- Holds the sprung left wheel arm of a 7 kg indoor delivery robot. 15 a year.
- Datum: robot's middle, wheel axle, floor. x is the distance outboard, y ahead, z up.
- The arm turns on a 6 × 60 mm pin at y 70, z 35, and fills x 75.8 to 128.2 there. It carries a 70 mm wheel at y 0, x 104.5 to 125.5, and drops 20°.
- Raised, the arm's nose has its top at z 47, y −36 to −15, x 77 to 92. Its horn, x 84 to 90, has its rear face at y 62 and rises past z 100.
- The 28 mm motor lies inboard of x 77, at y 58, z 65 when raised.
- A spring pulls the horn rearward with 11 N at z 104; its other end, at y −33, hangs here by a 6 mm hook.
- A microswitch (holes 9.5 apart) at x 93, y 31.9 senses the dropped horn.
- Chassis: floor at z 17.5; screw posts, tops at z 27.5, at (66, −25), (66, 82), (138, 20); a keeper 0.3 mm beyond each end of the pivot pin, at x 71.7 and 132.3.
- Loads: 35 N up at the wheel, 40 N thrust.

The housing has to guide the arm, stop it both ways and anchor its spring. One powder-printed PA12 piece does all three, with no tool to pay for at 15 a year.

It is a box with 3 mm walls, open below for the wheel and in front so that the arm slides in. Ahead of y 31 the inner wall is cut away above z 43, because the dropping motor swings through there.

A wedge with its face at z 47 meets the arm's nose and, with the pivot, takes the wheel's upward load. A 9 mm slot in the roof lets the 6 mm horn through, and its sloping end stops the horn at 20°.

The spring post is 6 × 9.5 mm above its gusset. There 11 N × 9.5 mm gives about 1 MPa. Its 4 mm peg has a lip, so the hook drops over and stays.

The switch sits on the roof, over a block that gives its screws 7.5 mm of depth. Three 6 mm thick lugs meet the chassis posts. The pivot holes are 6.3 mm, a free fit for the pin, which the chassis's keepers hold endways.

The model, in CadQuery:

```python
"""Left wheel housing. The right one is drawn, with x outboard, and then mirrored, so the result lies at negative x."""

import math
import cadquery as cq

FLOOR_Z = 15
WALL = 2.5
FLOOR_TOP = FLOOR_Z + WALL
WHEEL_D = 70
CASE_SPLIT = 92
ARM_L, ARM_DROP = 70, 20
PIVOT_HOLE = 6.3
NOSE_Y, NOSE_Z = -36, 47  # the arm's upper stop
HORN_X, HORN_Y = (84, 90), (62, 72)
HORN_CAM_D = 3
HOUSING_X, HOUSING_Y, HOUSING_WALL, ROOF_Z = (75.5, 128.5), (-39.5, 86), 3, 83  # inside faces
HOUSING_SCREWS, LUG_Z, LUG_T = ((66, -25), (66, 82), (138, 20)), 27.5, 6
PULL_Z, HOOK_PEG_D, HOOK_NECK, HOOK_LIP = 104, 4, 3, 1.2  # the spring's hook, 6 inside, drops over this peg
WHEEL_SPRING = dict(wire=0.9, outer=8, active_coils=51, free_length=60, fitted_length=95, ends="hooks")
PILOT_SMALL = 1.7
CLEAR_M3 = 3.4
SWITCH_T = 6.4
SWITCH_PITCH = 9.5
SWITCH_TIP = 7
SWITCH_PRESSED = 8.5
PIVOT = ARM_L, WHEEL_D / 2


def dropped_horn(z):
    """Where the horn's rear face crosses the height z when the wheel hangs."""
    drop = math.radians(ARM_DROP)
    return PIVOT[0] + (HORN_Y[0] - PIVOT[0]) / math.cos(drop) - (z - PIVOT[1]) * math.tan(drop)


PULL_X = sum(HORN_X) / 2
POST_Y = HORN_Y[0] - WHEEL_SPRING["fitted_length"]
HOOK_SEAT, HOOK_TOP, HOOK_INSET = PULL_Z - 1, PULL_Z + HOOK_NECK + 1, HOOK_PEG_D / 2 + 0.2
ROOF_TOP = ROOF_Z + WALL
LIFT_SWITCH = PULL_X + SWITCH_TIP - 1, round(dropped_horn(ROOF_TOP + SWITCH_T / 2) - HORN_CAM_D / 2 - SWITCH_PRESSED, 1)


def switch_holes(x, y):
    return [(x + way * SWITCH_PITCH / 2, y) for way in (1, -1)]


def rods(d, z0, z1, places):
    return cq.Workplane("XY", origin=(0, 0, z0)).pushPoints(places).circle(d / 2).extrude(z1 - z0)


def block(xs, ys, zs):
    (x0, x1), (y0, y1), (z0, z1) = xs, ys, zs
    return cq.Workplane("XY", origin=(x0, y0, z0)).box(x1 - x0, y1 - y0, z1 - z0, centered=False)


def span(middle, half):
    return middle - half, middle + half


def profile(x0, x1, *corners):
    """A closed outline of (y, z) corners, extruded from x0 to x1; a third number rounds that corner."""
    points = [corner[:2] for corner in corners]
    sketch = cq.Sketch().polygon(points + points[:1])
    for y, z, radius in (corner for corner in corners if len(corner) == 3):
        sketch = sketch.reset().vertices(cq.selectors.NearestToPointSelector((y, z, 0))).fillet(radius)
    return cq.Workplane("YZ", origin=(x0, 0, 0)).placeSketch(sketch.reset()).extrude(x1 - x0)


def make_right_wheel_housing():
    (x0, x1), (y0, y1), wall = HOUSING_X, HOUSING_Y, HOUSING_WALL
    low = PIVOT[1] + 8  # the motor swings over this part of the inner wall
    housing = (
        profile(x0 - wall, x1 + wall, (y0 - wall, FLOOR_TOP), (y1, FLOOR_TOP), (y1, PIVOT[1] + 9), (PIVOT[0] - 8, ROOF_TOP), (y0 - wall, ROOF_TOP, 6))
        .cut(profile(x0, x1, (y0, FLOOR_Z), (y1 + 1, FLOOR_Z), (y1 + 1, ROOF_Z), (y0, ROOF_Z, 3)))
        .cut(profile(x0 - wall, x0, (31, low, 14), (y1 + 1, low), (y1 + 1, ROOF_Z), (31, ROOF_Z, 3)))
    )

    # Upper stop for the arm's nose; the end of the roof's slot is the lower stop for its horn
    housing = (
        housing
        .union(profile(x0, CASE_SPLIT, (y0, NOSE_Z), (NOSE_Y + 9, NOSE_Z), (NOSE_Y + 9, NOSE_Z + 4), (y0, NOSE_Z + 20)))
        .cut(profile(HORN_X[0] - 1.5, HORN_X[1] + 1.5, (dropped_horn(ROOF_Z), ROOF_Z), (y1, ROOF_Z), (y1, ROOF_TOP), (dropped_horn(ROOF_TOP), ROOF_TOP)))
    )

    # Spring post and switch seat
    housing = (
        housing
        .union(profile(*HORN_X, (y0 - wall, ROOF_Z - 5), (y0, ROOF_Z - 5), (y0, ROOF_Z), (POST_Y + 14, ROOF_Z), (POST_Y + 14, ROOF_TOP),
                       (POST_Y, ROOF_TOP + 9), (POST_Y, HOOK_SEAT), (y0 - wall, HOOK_SEAT, 3)))
        .union(rods(HOOK_PEG_D, HOOK_SEAT, HOOK_TOP, [(PULL_X, POST_Y - HOOK_INSET)]))
        .union(rods(HOOK_PEG_D, HOOK_SEAT + HOOK_NECK, HOOK_TOP, [(PULL_X, POST_Y - HOOK_INSET - HOOK_LIP)]))
        .union(block(span(LIFT_SWITCH[0], 8), span(LIFT_SWITCH[1], 3), (ROOF_Z - 5, ROOF_Z)))
        .cut(rods(PILOT_SMALL, ROOF_Z - 5, ROOF_TOP, switch_holes(*LIFT_SWITCH)))
    )

    for x, y in HOUSING_SCREWS:
        housing = (
            housing
            .union(rods(8, LUG_Z, LUG_Z + LUG_T, [(x, y)]))
            .union(block((x, x0) if x < x0 else (x1, x), span(y, 4), (LUG_Z, LUG_Z + LUG_T)))
        )
    pivot_hole = cq.Workplane("YZ", origin=(x0 - wall, 0, 0)).center(*PIVOT).circle(PIVOT_HOLE / 2).extrude(x1 - x0 + 2 * wall)
    return housing.cut(rods(CLEAR_M3, LUG_Z, LUG_Z + LUG_T, HOUSING_SCREWS)).cut(pivot_hole)


result = make_right_wheel_housing().mirror("YZ")
```
